The back of a robot cell is closed by one see-through panel in an aluminium frame. The frame's opening is 1,160 mm wide and 1,285 mm high, and all four members have a slot 6.5 mm wide and 10 mm deep that faces the opening. The panel is slid in before the last member closes the frame. It must stop a 2 kg pack thrown at 5 m/s, stay in its slots when somebody leans on it, and survive daily wiping in a room between 5 and 35 °C. Our saw cuts sheet to 1,300 mm in one direction. One cell needs one; that makes 60 a year.

A thrown pack brings ½ × 2 × 5² = 25 J, so the sheet must be tough as well as clear. Polycarbonate is; acrylic would be likelier to crack. At 6 mm it fits the 6.5 mm slot without a seal strip. The impact is still to be tested.

The pane measures 1,178.4 × 1,303.4 mm, so it enters each slot by 9.2 mm and has 1.6 mm of room in each direction. Polycarbonate grows about 42 millionths per kelvin more than the aluminium round it. Over 1,303 mm the room lasts for 1.6 / (1,303 × 0.000042) = 29 K, close to the room's whole range. Pushed fully to one side, the other edge still has 8.4 mm of grip.

It is a plain rectangle without holes, where cracks could start. The 1,178 mm side is within the saw's limit.

The part in CadQuery (millimetres):

```python
"""Rear pane."""

import cadquery as cq

STAND_W = 1240
REAR_TOP = 1975
PROFILE = 40
PANE_T, PANE_GRIP = 6, 9.2  # a pane has 1.6 of room to grow
GUARD_LOW = 610
REAR_GUARD_H = REAR_TOP - GUARD_LOW


def pane_size(frame_w, frame_h):
    return [size - 2 * PROFILE + 2 * PANE_GRIP for size in (frame_w, frame_h)]


frame_w = STAND_W
frame_h = REAR_GUARD_H

result = cq.Workplane("XY").box(*pane_size(frame_w, frame_h), PANE_T)
```
